A book cradle rolls sideways by hand on 20 mm ground shafts, and its travel should end softly and quietly at 75 mm to each side. Measured along the shaft from mid-travel, the outer end of the cradle's bearing housing stands at 75 mm with the cradle centred, and the fixed shaft support begins at 180 mm. Cradle and heaviest book together weigh about 32 kg and may arrive at 0.2 m/s. A trace of oil lies on the shafts. Two stops per machine make 60 a year.

The housing's end reaches 150 mm at full travel and the support begins at 180, so a stop 30 mm long fills the space and leans on the support. A plain rubber sleeve on the shaft does this without a bracket or screw. NBR stands the oil.

It is cut from tube. The bore is 19.5 mm, so it grips the 20 mm shaft and stays where it is pushed. The outside is 30 mm, which gives 408 mm² of rubber.

The energy is ½ × 32 × 0.2² = 0.64 J. With a modulus of about 4 MPa the sleeve's stiffness is 4 × 408 / 30 = 54 N/mm, so it gives about 5 mm and pushes back with some 260 N. The cradle therefore overruns its 75 mm by that much in a hard stop, and creeps back.

The model, in CadQuery:

```python
"""Stop sleeve."""

import cadquery as cq

FLOAT = 75
SHAFT_D = 20
SHAFT_BLOCK_X = 190
BUSH_X = 50
BUSH_L = 50

SLEEVE_D, SLEEVE_BORE, SLEEVE_L = 30, SHAFT_D - 0.5, SHAFT_BLOCK_X - 10 - BUSH_X - BUSH_L / 2 - FLOAT

result = (
    cq.Workplane("XY")
    .circle(SLEEVE_D / 2)
    .circle(SLEEVE_BORE / 2)
    .extrude(SLEEVE_L)
)
```
